The right arm of a toy robot hangs on this shaft, which a cam rocks 15° each way, once a second. The shoulder axis is x, counted outward from the middle plane; y is back, z up.

Torso bearings: 33 to 34.8, bore 7.2; 55 to 56.8, bore 10.2, which must also locate the shaft endways. Out to x 19 the neck's deck is 3.2 above the axis; under it, out to x 10.4, the head's flange hangs to 1.3 above. The bridge that shuts the inner bearing stands in front, at y -3.6, out to x 39.4. The motor, from x 12.4 outward, reaches with its capacitor to 5.2 below the axis. Arm bearings: 59.7 to 63, bore 10.2; 72.6 to 74.4, bore 7.2. Between them, at x 71, a rubber pad, 2.8 x 5, presses from the front, free face at y -3.95; a forced arm must click round at 0.04 N·m.

The cam is in front, its axis 7.75 beyond the middle plane, throw 2.9, touching at z -11.2, y -2. A return spring, 4.6 outside, pushes from behind at x 8.2, z -7.6. Two 0.9 leads pass along the shaft. A child may push the hand sideways with 20 N, 84 below. 150,000 a year.

The side push sizes it: 20 × 84 = 1,680 N·mm. At 7 diameter that bends the shaft at about 53 MPa, at 10 about 18, so it is 10 thick from x 42 to 68.5 and 7 where the moment has fallen off. Under the neck it is 5.2.

Shaft, lever and finger are one acetal moulding, parted along the axis; acetal slides on the cam and in plain bearings. Collars of 13 on both sides of the outer torso bearing locate it. An octagon, 8.6 across flats and 4 long, squeezes the pad by 0.35. A 9.4 end flange keeps the arm on.

A lever, 3 thick, drops to z -11.2. From it a 4 mm finger reaches across the middle plane to the cam. A 3.2 peg on its back centres the spring. The leads lie in a channel 2.6 wide, open to the back, near the side push's neutral plane. A pocket in the front of the thick part balances the channel, so that the shaft cools straighter; but it makes the wall uneven, with a 1.6 web instead of a 3.8 floor between sides 3.7 thick.

The model, in CadQuery:

```python
"""Right shoulder shaft. Outward is -x here."""

import math
import cadquery as cq

ARM_SWING = 15
BEARING_RIB = 1.8
DRAFT_ANGLE = 0.7  # ribs, bosses and pockets
DRAFT = math.tan(math.radians(DRAFT_ANGLE))
MODULE = 0.5
CENTRE_PLAY = 0.05
SUN_TEETH = 36
OUTPUT = (36, 12)
END_PLAY = 0.15

CAM_WAY = -50
CAM_X = (MODULE * (SUN_TEETH + OUTPUT[1]) / 2 + CENTRE_PLAY) * math.cos(math.radians(CAM_WAY))
LEVER = 11.2
FINGER_D, LEVER_T, LEVER_SPRING = 4, 3, 7.6
SPRING_X = -8.2
CAM_THROW = LEVER * math.sin(math.radians(ARM_SWING))
AXLE_D, AXLE_X, AXLE_COLLAR, CHANNEL_W = 7, (11.5, 75.8), 13, 2.6
AXLE_NECK = (5.2, 24)  # under the neck's deck it is thinner: diameter and end
AXLE_ROOT = (10, 42)  # where the arm bends it, it is thicker: diameter and start
AXLE_RIBS, GRIP_RIBS, GRIP_AF, GRIP_L = (33, 55), (61.2, 72.6), 8.6, 4


def octagon(af):
    r = af / 2 / math.cos(math.pi / 8)
    return [(r * math.cos(math.pi * k / 8), r * math.sin(math.pi * k / 8)) for k in range(1, 16, 2)]


def along(d, start, end):
    """A round length of the axle, between two distances outward."""
    return cq.Workplane("YZ", origin=(-end, 0, 0)).circle(d / 2).extrude(end - start)


def channel(start, end, tip, root):
    """A channel along the axle: CHANNEL_W wide at y = tip, with draft toward y = root."""
    length, growth = end - start, 2 * DRAFT * abs(root - tip)
    return (
        cq.Workplane("XZ", origin=(-(start + end) / 2, tip, 0))
        .rect(length, CHANNEL_W)
        .workplane(offset=tip - root)
        .rect(length + growth, CHANNEL_W + growth)
        .loft(ruled=True, combine=True)
    )


inner, outer = AXLE_X
drop, reach = -LEVER, CAM_THROW + 1.2
lever_points = [(-17, 0), (-12, 0), (-5.2, -6.5), (-5.2, drop), (-11.2, drop), (-11.2, -6)]
finger_root = -11.2
(root_d, root_x), grip = AXLE_ROOT, GRIP_RIBS[1] - END_PLAY

axle = (
    along(AXLE_NECK[0], inner, AXLE_NECK[1])
    .union(along(AXLE_D, AXLE_NECK[1], outer))
    .union(along(root_d, root_x, grip - GRIP_L))
)
for x in (AXLE_RIBS[1] - 1.5, AXLE_RIBS[1] + BEARING_RIB + 0.2):
    axle = axle.union(along(AXLE_COLLAR, x, x + 1.3))

grip_end = cq.Workplane("YZ", origin=(-grip, 0, 0)).polyline(octagon(GRIP_AF)).close().extrude(GRIP_L)
axle = axle.union(grip_end).union(along(AXLE_D + 2.4, GRIP_RIBS[1] + BEARING_RIB + END_PLAY, outer))

lever = cq.Workplane("XZ").polyline(lever_points).close().extrude(LEVER_T / 2, both=True)
finger = (
    cq.Workplane("YZ", origin=(finger_root, 0, drop))
    .circle(FINGER_D / 2)
    .extrude(CAM_X + reach - finger_root)
)
post_l = LEVER_T / 2 + 2
spring_post = (
    cq.Workplane("ZX", origin=(SPRING_X, 0, -LEVER_SPRING))
    .circle(3.2 / 2 + DRAFT * post_l)
    .extrude(post_l, taper=DRAFT_ANGLE)
)
axle = axle.union(lever).union(finger).union(spring_post)

wire_channel = channel(inner - 1, outer + 1, -1.2, AXLE_COLLAR / 2 + 1)
core = channel(root_x + 1.5, grip - GRIP_L - 1.5, -2.8, -AXLE_COLLAR)

result = axle.cut(wire_channel).cut(core)
```
